Rear half of a drone camera's housing. Origin: centre of the tilt axis, x forward, y left, mm. The joint with the front half is at x = 0, outline 86 × 74 with 7 mm corners.

- **Front half:** tapped M2 at y = ±37.6, z = ±31.6, for 12 mm screws from behind with 7 mm of grip. Two of these holes stand in locating spigots, 4.2 across and 0.8 high: at y = −37.6, z = 31.6 and at y = 37.6, z = −31.6.
- **Camera module:** 9 W, 330 g, back face at x = −44, M2.5 threads at y = −22 and 14, z = ±16.
- **Tilt motor (left) and idle pivot (right):** necks 17 across, from y = ±43.5 to ±41.5, with 20 mm collars inside, shared by both halves. The motor's has a 2 mm key pin at z = −13.
- **End of travel:** ribs on the yoke catch a 5 mm round stop at z = −16.2, y = −43 to −46, also shared.

Behind, the yoke leaves 60 mm of radius about the tilt axis. Rain; 20,000 a year.

The housing must carry the module, shed 9 W and stay true to the tilt axis. A380 die casting does this with a 1.3 mm wall, where plastic would hold the heat in.

The shell is a cup 47 mm deep. Splitting it at the tilt axis puts half of each neck seat in each half, so motor and pivot are laid in and bonded when the housing closes. The key pin's hole and the round stop are shared in the same way, and nothing needs a cross slide.

- Behind x = −7 the four corners are cut back. That gives the M2 screws their 7 mm of grip and puts their heads outside the sealed space.
- Four pads make the back wall 3 mm thick at the module's screws. They meet its back face at x = −44 and lead its heat into the wall. The four screw holes run through into the sealed space and are 0.3 mm wider than the screws at the outer face, so a dry screw would let rain in. Each screw is therefore set with silicone sealant under its head, which closes the hole from outside and leaves the pads bare against the module. A screw that has been taken out needs fresh sealant.
- Eleven ribs, 20 mm long and 1.5 mm high, enlarge the surface behind it. They stay within 53 mm of the axis.

The part in CadQuery (millimetres):

```python
"""Camera back."""

import math
import cadquery as cq

DRAFT = 1.0
CAST_WALL = 1.3
FORE, AFT = (1, 0, 0), (-1, 0, 0)
SIDES = (1, -1)
BOND = 0.1
G_FACE = 15
G_NECK_D = 17
G_COLLAR_D = 20
G_COLLAR = 17
G_END = 19.5
G_KEY_R = 13
SCREW_GRIP = 7
PILOT_D = 4.2
PILOT_H = 0.8
TILT_PIN_R = 16.2
TILT_PIN_D = 5
PEDESTAL_TOP = 11.9
TILT_BASE_Y = 58.5
CAMERA_L = 94
CAMERA_W = 86
CAMERA_H = 74
CAMERA_SCREWS = [(37.6 * a, 31.6 * s) for a in SIDES for s in SIDES]
BLOCK_SCREWS = [(y, 16 * s) for y in (-22, 14) for s in SIDES]


def lean(length, draft=DRAFT):
    return abs(length) * math.tan(math.radians(draft))


def span(x0, x1, y0, y1, radius=0):
    return [(x0, y0, radius), (x1, y0, radius), (x1, y1, radius), (x0, y1, radius)]


def centred(width, height, radius=0, at=(0, 0)):
    return span(at[0] - width / 2, at[0] + width / 2, at[1] - height / 2, at[1] + height / 2, radius)


def both_sides(half):
    return [*half, *[(x, -y, r) for x, y, r in reversed(half)]]


def outline(corners, inset, height):
    """Wire of a counterclockwise polygon of (x, y, corner radius), moved inward by inset."""
    points, bends = [cq.Vector(c[0], c[1], 0) for c in corners], []
    for k, p in enumerate(points):
        a, b = (p - points[k - 1]).normalized(), (points[(k + 1) % len(points)] - p).normalized()
        turn = math.atan2(a.cross(b).z, a.dot(b))
        p = p + cq.Vector(-a.y - b.y, a.x + b.x, 0) * (inset / (1 + a.dot(b)))
        r = max(corners[k][2] - inset * math.copysign(1, turn), 0.2)
        reach = r * math.tan(abs(turn) / 2)
        bends.append((p - a * reach, p + (b - a).normalized() * (r / math.cos(turn / 2) - r), p + b * reach))
    sketch = cq.Workplane("YZ", origin=(height, 0, 0)).moveTo(bends[-1][2].x, bends[-1][2].y)
    for start, middle, end in bends:
        sketch = sketch.lineTo(start.x, start.y).threePointArc((middle.x, middle.y), (end.x, end.y))
    return sketch.close().val()


def tiers(rows):
    """Ruled loft through rows of (height, corners, inset)."""
    return cq.Solid.makeLoft([outline(corners, inset, x) for x, corners, inset in rows], True)


def pad(corners, x0, x1, draft=DRAFT):
    """Extrusion that narrows by its draft from x0 to x1."""
    return tiers([(x0, corners, 0), (x1, corners, lean(x1 - x0, draft))])


def pegs(points, d, length, way, draft=DRAFT):
    """Round bosses, d across at their points, that narrow by their draft along way."""
    return cq.Compound.makeCompound(
        [cq.Solid.makeCone(d / 2, d / 2 - lean(length, draft), length, cq.Vector(*p), cq.Vector(*way)) for p in points]
    )


def turned(profile, side, z=0):
    """Revolves a profile of (diameter, height) about the tilt axis, heights inward from the yoke's side."""
    return (
        cq.Workplane("YZ", origin=(0, 0, z))
        .polyline([(side * (TILT_BASE_Y - h), d / 2) for d, h in profile])
        .close()
        .revolve(360, (0, 0, 0), (1, 0, 0))
    )


def neck_seat(body, side):
    """Hole in a wall in which a rotor's neck is bonded"""
    rim = [(0, G_FACE + 0.05), (G_COLLAR_D, G_FACE + 0.05), (G_COLLAR_D + 1, G_COLLAR - 0.6), (0, G_COLLAR - 0.6)]
    bore = [(0, G_FACE), (G_NECK_D + BOND, G_FACE), (G_NECK_D + BOND, G_COLLAR - 0.05), (G_COLLAR_D + 0.4, G_COLLAR - 0.05),
            (G_COLLAR_D + 0.4, G_END), (0, G_END)]
    return body.union(turned(rim, side)).cut(turned(bore, side))


CAMERA_PLAN = centred(CAMERA_W, CAMERA_H, 7)
CAMERA_REBATED = both_sides([(CAMERA_W / 2, 28.5, 3), (34.5, 28.5, 2), (34.5, CAMERA_H / 2, 3), (-34.5, CAMERA_H / 2, 3), (-34.5, 28.5, 2), (-CAMERA_W / 2, 28.5, 3)])


def camera_cup(plan, end, wall):
    slim, way = lean(end), math.copysign(1, end)
    return tiers([(0, plan, wall), (end - way * (1.5 + wall), plan, wall + slim), (end - way * wall, plan, wall + slim + 1.2)])


def tilt_pin():
    """Ends the tilt at two ribs in the yoke"""
    tip = PEDESTAL_TOP + 0.6
    return turned([(0, tip - 0.1), (TILT_PIN_D, tip), (TILT_PIN_D, G_FACE + 1), (0, G_FACE + 1)], -1, -TILT_PIN_R)


def camera_back_skin():
    skin = cq.Workplane(obj=camera_cup(CAMERA_REBATED, -CAMERA_L / 2, 0))
    skin = skin.union(pad(CAMERA_PLAN, 0, -SCREW_GRIP, 2))
    for k in range(-5, 6):  # cooling ribs
        skin = skin.union(pad(centred(20, 1.6, 0.6, (-4, 4 * k)), -CAMERA_L / 2, -CAMERA_L / 2 - 1.5, 5))
    return skin


def camera_back_casting():
    face = CAST_WALL - CAMERA_L / 2
    back = camera_back_skin().cut(camera_cup(CAMERA_REBATED, -CAMERA_L / 2, CAST_WALL))
    back = back.union(pegs([(face, *p) for p in BLOCK_SCREWS], 7, 1.7, FORE, 3))
    back = back.cut(pegs([(face + 1.7, *p) for p in BLOCK_SCREWS], 3, 4, AFT, 2))  # sealant under the screws' heads shuts them against rain
    for side in SIDES:
        back = neck_seat(back, side)
    # hole for the rotor's key pin
    key = cq.Workplane("XZ", origin=(0, TILT_BASE_Y - G_FACE, -G_KEY_R)).circle(2.05 / 2).extrude(3)
    back = back.cut(key).union(tilt_pin())
    # only the half behind the parting plane stays
    back = back.cut(cq.Workplane("YZ").rect(2 * CAMERA_W, 2 * CAMERA_H).extrude(CAMERA_L / 2))
    # two screw posts take the spigots that locate the other half
    ends = [(0, -y, z) for y, z in (CAMERA_SCREWS[0], CAMERA_SCREWS[-1])]
    return back.cut(pegs(ends, PILOT_D + 0.05, PILOT_H + 0.2, AFT, 5))


casting = camera_back_casting()
screw_holes = cq.Workplane("YZ").pushPoints(CAMERA_SCREWS).circle(2.2 / 2).extrude(-SCREW_GRIP)

result = casting.cut(screw_holes)
```
